- Place: the iron neck of a robot's wrist, bored 72 mm. A steel tube of 30 mm turns in its middle.
- Job: keep a ball bearing's outer ring (72 outside) in its seat, and fill the room behind it, so that a small charge of oil stays with the gears in front.
- Datum: the face of a shim at the rear. The shim is picked from 0.1 to 1 mm, by gauging the stack, to leave the ring 0.1 to 0.15 mm of end room. The bearing's outer ring begins at 143.0; its balls and a circlip on the tube must stay free.
- Oil is filled and drained through two plugs in the neck, top and bottom, 46.5 from the datum. The part may sit at any angle.
- The ring needs a little end room, up to 0.15 mm cold, which must not turn into a squeeze at 70 °C.
- Thrust from the bevel gears only. 1,000 a year.

Filling the room is half of the job, so the spacer is a thick sleeve: 71.9 outside and 40 inside. Over its length it displaces about 0.38 l, and the turning tube keeps 5 mm all round. In steel that would be nearly three times as heavy, so it is turned from aluminium tube.

Aluminium grows more than the iron neck. Over 143 mm and 50 degrees the difference is 143 x 50 x 0.000012 = 0.09 mm. The length of 142.88 leaves 0.12 mm cold, so some room remains when hot. The picked shim takes up the tolerances of neck and spacer; even at 0.10 mm cold, 0.01 remains.

At the bearing's end, a mouth of 62 by 5 deep clears balls and circlip, and only the rim touches the outer ring. A groove 14 wide and 2 deep lies under the plugs. Four 8 mm holes lead from it to the bore, so oil passes at any angle.

The part in build123d (millimetres):

```python
"""Bearing spacer."""

import math
from typing import NamedTuple
from build123d import *

class Holes(NamedTuple):
    """Equal holes at points of a plane whose z points out of the metal."""
    plane: Plane
    points: list
    d: float
    depth: float
    kind: str = "through"  # or blind, tapped, reamed
    fine: float = 0  # pitch of a fine thread
    counterbore: tuple = ()  # diameter, depth
    countersink: float = 0
    flat: bool = False  # cut by a flat-bottom drill

    @property
    def pitch(self):
        return self.fine or COARSE[self.d]

    @property
    def drill(self):
        return {"tapped": lambda: round(self.d - self.pitch, 2), "reamed": lambda: self.d - (0.25 if self.d > 6 else 0.1)}.get(self.kind, lambda: self.d)()

    @property
    def drill_depth(self):
        return self.depth + (2 * self.pitch if self.kind == "tapped" else 2 if self.kind == "reamed" else 0)

    @property
    def point_depth(self):
        return self.drill_depth + (0 if self.flat else 0.3 * self.drill)

    def places(self, lift=0):
        return [self.plane.location * Pos(x, y, lift) for x, y in self.points]


class Splines(NamedTuple):
    """Involute splines, centred on their flanks. They have the 20 degrees and full depth of the shop's hobs, not the form of DIN 5480"""
    module: float
    teeth: int

    @property
    def tip_r(self):
        return self.module * (self.teeth / 2 + 1)

    @property
    def root_r(self):
        return self.module * (self.teeth / 2 - 1.25)

    @property
    def bore(self):
        return round(self.module * (self.teeth - 1), 2)

    @property
    def d(self):
        """Over the hub's gaps."""
        return self.module * (self.teeth + 2.5)


def face(origin, normal):
    """A plane that looks along normal; its x is the piece's x, or the piece's z on an end face."""
    return Plane(origin, x_dir=(0, 0, 1) if abs(normal[0]) == 1 else (1, 0, 0), z_dir=normal)


def radial(r, angle, z):
    """A plane on a cylinder about Z, looking out."""
    return Plane(Rot(0, 0, angle) * face((r, 0, z), (1, 0, 0)).location)


def groove(r, floor, z, width):
    """The corners of a turned groove that starts at z."""
    return [(r, z), (floor, z), (floor, z + width), (r, z + width)]


CENTRE = [(0, 0)]
COARSE = {3: 0.5, 4: 0.7, 5: 0.8, 6: 1, 8: 1.25, 10: 1.5, 12: 1.75, 16: 2, 20: 2.5}
W30 = Splines(0.8, 35)
LEAD = 0.5  # lead-in chamfer
SHIM = 0.5  # as drawn, behind the mitre gear and behind this spacer; each is picked from 0.1 to 1 by gauging, the first for the gear's mounting distance, the second for the bearing's end room
SPIGOT = 4  # height of every spigot; its recess is 1 deeper
FOREARM = 1200
A4_X = 965
NECK_BACK = A4_X - FOREARM
NECK_BORE = 72
NECK_PLUG = (-184, 60)  # x and height of the two bosses
LARGE_MITRE = (2.5, 24, 11, W30, 44, 68)
LARGE_SEAT = LARGE_MITRE[5] + SHIM


def outline(plane, points, radius=0):
    with BuildSketch(plane) as sketch:
        with BuildLine():
            Polyline(*points, close=True)
        make_face()
        if radius:
            fillet(sketch.vertices(), radius)
    return sketch.sketch


def chamfered(profile):
    """A profile of (r, z) corners; a third number breaks that corner by so much."""
    points = []
    for before, here, after in zip(profile[-1:] + profile[:-1], profile, profile[1:] + profile[:1]):
        if len(here) == 2:
            points.append(here)
            continue
        for other in (before, after):
            share = here[2] / math.dist(here[:2], other[:2])
            points.append((here[0] + (other[0] - here[0]) * share, here[1] + (other[1] - here[1]) * share))
    return points


def turned(profile, plane=Plane.XY):
    """A profile of (r, z) corners revolved about the plane's z."""
    with BuildPart() as part:
        revolve(outline(Plane(plane.origin, plane.x_dir, -plane.y_dir), chamfered(profile)), Axis(plane.origin, plane.z_dir))
    return part.part


def drill(*patterns):
    """Cuts the holes from the part that is being built; threads are plain, at their major diameter."""
    tools = []
    for h in patterns:
        profile = [(0, 0.5), (h.d / 2, 0.5)]
        if h.counterbore:
            profile = [(0, 0.5), (h.counterbore[0] / 2, 0.5), (h.counterbore[0] / 2, -h.counterbore[1]), (h.d / 2, -h.counterbore[1])]
        if h.countersink:
            profile = [(0, 0.5), (h.countersink / 2 + 0.5, 0.5), (h.d / 2, (h.d - h.countersink) / 2)]
        if h.kind == "through":
            profile += [(h.d / 2, -h.depth - 0.5), (0, -h.depth - 0.5)]
        else:
            profile += [(h.d / 2, -h.depth), (h.drill / 2, -h.depth)] * (h.drill < h.d)
            profile += [(h.drill / 2, -h.drill_depth), (0, -h.point_depth)]
        hole = turned(profile)
        tools += [hole.moved(place) for place in h.places()]
    add(tools, mode=Mode.SUBTRACT)


BEARING_6306 = (30, NECK_BORE, 19)
SPACER_ROOM = 0.12
SPACER_X = NECK_BACK + SPIGOT + SHIM
SPACER_LENGTH, SPACER_R, SPACER_WAIST = -LARGE_SEAT - BEARING_6306[2] - SPACER_ROOM - SPACER_X, NECK_BORE / 2 - 0.05, NECK_PLUG[0] - SPACER_X
SPACER_BORE, SPACER_MOUTH = 40, (62, 5)  # its thick wall fills the neck, so that the oil stays with the gears; the mouth clears the bearing's balls: diameter, depth
SPACER_PROFILE = [(SPACER_BORE / 2, 0, LEAD), (SPACER_R, 0, LEAD), *groove(SPACER_R, SPACER_R - 2, SPACER_WAIST - 7, 14), (SPACER_R, SPACER_LENGTH, LEAD), (SPACER_MOUTH[0] / 2, SPACER_LENGTH, LEAD),
                  (SPACER_MOUTH[0] / 2, SPACER_LENGTH - SPACER_MOUTH[1]), (SPACER_BORE / 2, SPACER_LENGTH - SPACER_MOUTH[1], LEAD)]
SPACER_HOLES = [Holes(radial(SPACER_R - 2, angle, SPACER_WAIST), CENTRE, 8, SPACER_R - SPACER_BORE / 2) for angle in range(0, 360, 90)]  # with the waist, the oil's way to the neck's plugs

with BuildPart() as spacer:
    add(turned(SPACER_PROFILE))
    drill(*SPACER_HOLES)

result = spacer.part
```
